This plate is the left side of a small tracked robot's hull, and 1,000 a year are needed. From a zero midway between the axles, with x to the rear and z up, it carries a gearmotor's face at x -24.5 (3.9 mm boss, M1.6 holes at z ±4.5), lets another motor of 10 x 12 mm pass at x 24.5 with leads leaving forwards, holds an idler's pin in that same opening (four corner posts, 10.2 x 12.2 mm overall, and a 14.4 mm cup on the outer face), and takes nuts with 2.15 mm spigots at x ±12.7, z ±5.2, and a camera pivot's 1.4 mm tip at x -33.2, z 8. Tabs of soldered 1.2 mm plates enter it at x 0 (20.2 mm long, inner faces at z ±7.6) and x ±30.5 (5 mm high, z 0), and those of a 1.6 mm main board at x 0 and 17.4 (17.6 and 3.2 mm long, underside at z 2.8); the pivot pushes outwards with 12 N. Beads of solder 5.2 mm long tie the top and bottom plates to its inner face at x ±21.8, from z ±8.8 to ±10.

The neighbours are soldered plates, so the wall is circuit board too: 1.2 mm FR4, drilled and routed, with no tool to pay for. Bare FR4 takes no solder, so the inner face carries tinned pads of 0.035 mm copper: 5.2 x 1.2 mm at each bead of the top and bottom plates, 4 mm rings round the nuts' holes, and strips 1.2 mm wide along the other tabs' slots, 0.2 mm clear of the router's cut. At x ±30.5 these go only on the side away from the axles, as the gearmotor's face starts 0.2 mm from the front slot and the rear one opens into the window.

Top and bottom plates drop into open notches 20.45 mm long, with 0.5 mm reliefs in the corners so that the tabs seat. The other tabs get round-ended slots, 0.25 mm wider than the plate that enters, and the main board rests on its slots' floors.

The second motor passes through a 10.4 x 12.4 mm window, which leaves 0.2 mm all round, and 0.1 mm round the idler pin's posts. A notch in its front side takes the leads. The rear plate's slot opens into this window, as only 0.03 mm of board would stay between them.

The ends are round, with a radius of 10.4 mm about the axles. From the front one an ear tapers out to the pivot, where 1.65 mm of board surrounds a 1.5 mm hole. The nuts' holes are 2.3 mm.

CAD program (build123d, mm):

```python
"""Left wall, seen from outside: y here is the brief's z, and the inner face lies on z = 0."""

import math
from build123d import *

LUG_PITCH, LUGS = 5.5, 30  # of the rubber track, as moulded
STRETCH = 1.02  # of the track on its wheels, which sets the wheelbase
TEETH, WHEEL_TEETH = 2 * LUGS, 25  # inner teeth, and grooves in a wheel
TOOTH_PITCH = LUG_PITCH * LUGS / TEETH
LOOP_RUN = (TEETH - WHEEL_TEETH) * TOOTH_PITCH / 2
WHEELBASE = STRETCH * LOOP_RUN
AXLE_X = WHEELBASE / 2
PLATE = 1.2
ROUTER_R = 0.5  # least inside radius of a routed board
SLOT_PLAY, SLOT_END = 0.25, 0.15  # across a tab; by which its corner stands in the round end
WALL_R = 10.4
DECK_UP = 8.8
DECK_TAB = 20.2
FLOOR_UP = PLATE - DECK_UP  # top face
END_X = 29.9  # inner faces of front and rear plate
END_TAB = 5
SPACER_X, SPACER_UP = 12.7, 5.2
M16_HOLE = 1.8
SPACERS = [(x, up) for x in (-SPACER_X, SPACER_X) for up in (-SPACER_UP, SPACER_UP)]
MOTOR_W = 12
MOTOR_H = 10
MOTOR_HOLES = 9
BOSS_D = 3.9
MOTOR_PLAY = 0.2  # all round, in this wall's window, through which the opposite wall's motor goes in and out
LEAD_RUN, LEAD_UP = 8.2, (-2.7, 0.3)  # that window's notch for the leads
BOARD_UP, BOARD_T, BOARD_L = 4.4, 1.6, 38  # top face
BOARD_TAB = 17.6
USB_TAB = 3.2
USB_TAB_X = (BOARD_L - USB_TAB) / 2
PIVOT_X, PIVOT_UP, PIVOT_EAR_R = -33.2, 8, 2.4
PIVOT_HOLE = 1.5
NUT_HOLE = 2.3
COPPER, PAD_EDGE = 0.035, 0.2  # thickness of the tinned pads; their distance from a routed slot
PAD_X, PAD_L, BEAD_H = 21.8, 5.2, 1.2  # pads for the beads on top and bottom plate; the strips are as wide as a bead is high
NUT_PAD_D = 4


def span(x0, x1, y0, y1):
    """A rectangle given by its sides."""
    return [(x0, y0), (x1, y0), (x1, y1), (x0, y1)]


def routed(openings):
    """Rectangular openings, run together, with the router's radius in their corners."""
    with BuildSketch() as cut:
        for opening in openings:
            Polygon(*span(*opening), align=None)
        corners = [v for v in cut.vertices() if sum(any(a < v.X + dx < b and c < v.Y + dy < d for a, b, c, d in openings) for dx in (-0.05, 0.05) for dy in (-0.05, 0.05)) == 1]
        fillet(corners, ROUTER_R)
    return cut.sketch


nose = -1

with BuildPart() as wall:
    with BuildSketch():
        SlotCenterToCenter(WHEELBASE, 2 * WALL_R)
        ear, axle = Vector(nose * -PIVOT_X, PIVOT_UP), Vector(nose * AXLE_X, 0)
        slant = math.atan2(PIVOT_UP, -PIVOT_X - AXLE_X) - math.acos((WALL_R - PIVOT_EAR_R) / (ear - axle).length)
        out = Vector(nose * math.cos(slant), math.sin(slant))
        Polygon(*[axle, axle + out * WALL_R, ear + out * PIVOT_EAR_R, ear + (0, PIVOT_EAR_R), axle + (0, WALL_R)][::nose], align=None)
        with Locations(ear):
            Circle(PIVOT_EAR_R)
        notch = (DECK_TAB + SLOT_PLAY) / 2
        for seat, way in ((DECK_UP - PLATE, 1), (FLOOR_UP, -1)):  # notches for deck and floor
            with Locations((0, seat + way * WALL_R / 2)):
                Rectangle(2 * notch, WALL_R, mode=Mode.SUBTRACT)
            with Locations((ROUTER_R - notch, seat), (notch - ROUTER_R, seat)):
                Circle(ROUTER_R, mode=Mode.SUBTRACT)
        slot_h = BOARD_T + SLOT_PLAY
        slot_up = BOARD_UP - BOARD_T + slot_h / 2
        for x, tab in ((0, BOARD_TAB), (-nose * USB_TAB_X, USB_TAB)):  # the main board lies on the floors of these slots
            with Locations((x, slot_up)):
                SlotCenterToCenter(tab - 2 * SLOT_END, slot_h, mode=Mode.SUBTRACT)
        end_slot, end_w = END_TAB - 2 * SLOT_END, PLATE + SLOT_PLAY
        with GridLocations(2 * END_X + PLATE, 0, 2, 1):
            SlotCenterToCenter(end_slot, end_w, rotation=90, mode=Mode.SUBTRACT)
        across, high = MOTOR_H / 2 + MOTOR_PLAY, MOTOR_W / 2 + MOTOR_PLAY  # window for the other motor and its leads
        add(routed([(AXLE_X - across, AXLE_X + across, -high, high), (AXLE_X - LEAD_RUN, AXLE_X, *LEAD_UP)]), mode=Mode.SUBTRACT)
        Polygon(*span(AXLE_X, END_X + PLATE / 2, -(end_slot + end_w) / 2, (end_slot + end_w) / 2), align=None, mode=Mode.SUBTRACT)  # the slots beside it open into it
        if nose < 0:
            Polygon(*span(USB_TAB_X, AXLE_X, slot_up - slot_h / 2, slot_up + slot_h / 2), align=None, mode=Mode.SUBTRACT)
    extrude(amount=PLATE)
    with BuildSketch():  # tinned copper pads on the inner face
        with GridLocations(2 * PAD_X, 2 * DECK_UP + BEAD_H, 2, 2):
            Rectangle(PAD_L, BEAD_H)
        with Locations(*SPACERS):  # the nuts' holes are drilled through these
            Circle(NUT_PAD_D / 2)
        for x, tab in ((0, BOARD_TAB), (-nose * USB_TAB_X, USB_TAB)):  # over and under the main board
            with Locations((x, slot_up)):
                with GridLocations(0, slot_h + 2 * PAD_EDGE + BEAD_H, 1, 2):
                    Rectangle(tab, BEAD_H)
        with GridLocations(2 * END_X + PLATE + end_w + 2 * PAD_EDGE + BEAD_H, 0, 2, 1):  # outside front and rear plate
            Rectangle(BEAD_H, END_TAB)
    extrude(amount=-COPPER)
    with Locations((-AXLE_X, 0)):  # N20 face
        Hole(BOSS_D / 2 + 0.05)
        with GridLocations(0, MOTOR_HOLES, 1, 2):
            Hole(M16_HOLE / 2)
    with Locations(*SPACERS):
        Hole(NUT_HOLE / 2)
    with Locations(ear):
        Hole(PIVOT_HOLE / 2)

result = wall.part
```
